- One of 18 equal coils in a three-phase wheel motor; six in series make a phase, in star.
- It surrounds a steel tooth 4.2 mm wide and 30 mm long, lined with 0.2 mm film, with rounded plastic crowns at both ends.
- Radial room: 17.2 to 30.2 mm from the motor's axis. Neighbouring teeth stand at 20°, and each slot is shared equally by two coils.
- At 550 rpm each turn yields about 0.078 V rms. The driver has 24 V between leads, for that voltage and for the drops at 5.2 A.
- Current: 5.2 A rms continuous, 16 A in short bursts. Windings may reach 120 °C.
- A flyer lays the wire through the slot mouths, past coils that are already wound.
- Both ends must come out on the same side, for joining.
- 360,000 a year.

Voltage sets the turns. With 16, a phase gives 6 x 16 x 0.078 = 7.5 V rms, or 18.3 V peak between leads, and nearly 6 V remain for the drops.

The wire is enamelled copper of 0.9 mm, 0.96 mm over its enamel, formed round the tooth. Its 0.64 mm² carries 8 A/mm² at continuous torque, which is warm but bearable for class H enamel.

Twelve turns lie side by side at 0.98 mm pitch and fill the tooth from 18.4 to 30.1 mm radius. The slot is too narrow at its inner end for more. The other four nest in the furrows of the first layer at the wide outer end, where the wire still passes a wound neighbour.

The end turns are round arcs that follow the crowns. Both tails rise 5.6 mm above the core on one side.

CAD program (CadQuery, mm):

```python
"""Coil. The origin is on the tooth's centre line, halfway along the core and level with the first turn, 18.85 mm from the motor's axis; x runs outward along the tooth, and the tails rise toward +z."""

import math
import cadquery as cq

SHEETS = 60
SHEET_T = 0.5
CORE_L = SHEETS * SHEET_T  # the bonded stack is gauged to this height within 0.3, with a sheet more or less if need be
TOOTH_W = 4.2
LINER_T = 0.2
WIRE_D, ENAMEL, WIRE_PITCH = 0.9, 0.03, 0.98  # IEC 60317-8 grade 1, class H: 0.96 over the enamel
TURN_AT, SECOND_RISE, WIRE_CLIMB, TAIL_H = 0.3, 0.2, 0.8, 5.6  # where the end turns begin, and the tails end, over the core
FIRST_LAYER = 12
SECOND_LAYER = 4


def coil_legs():
    """Where the wire runs through the two slots, in order, each with the height at which it then turns over."""
    side, end, last = TOOTH_W / 2 + LINER_T + ENAMEL + WIRE_D / 2, CORE_L / 2 + TURN_AT, FIRST_LAYER - 1
    wide, legs = side + WIRE_PITCH * math.sin(math.radians(60)), []
    for turn in range(FIRST_LAYER):  # out along the tooth
        climb = WIRE_CLIMB if turn == last else 0
        legs += [cq.Vector(turn * WIRE_PITCH, side, -end), cq.Vector(turn * WIRE_PITCH, -side, end + climb)]
    for turn in range(SECOND_LAYER):  # and back in its furrows, only as far as the wire passes freely beside a wound neighbour
        x, climb = (last - turn - 0.5) * WIRE_PITCH, 0 if turn else WIRE_CLIMB
        legs += [cq.Vector(x, wide, -end - SECOND_RISE), cq.Vector(x, -wide, end + SECOND_RISE + climb)]
    return legs


legs, tip = coil_legs(), CORE_L / 2 + TAIL_H

wire = []
here = cq.Vector(legs[0].x, legs[0].y, tip)
for leg, next_leg in zip(legs, legs[1:]):
    over = cq.Vector(next_leg.x, next_leg.y, leg.z)
    wire += [cq.Edge.makeLine(here, leg), cq.Edge.makeTangentArc(leg, leg - here, over)]
    here = over
wire.append(cq.Edge.makeLine(here, cq.Vector(here.x, here.y, tip)))

coil = (
    cq.Workplane("XY", origin=(legs[0].x, legs[0].y, tip))
    .circle(WIRE_D / 2)
    .sweep(cq.Wire.assembleEdges(wire), transition="transformed")
)

result = coil
```
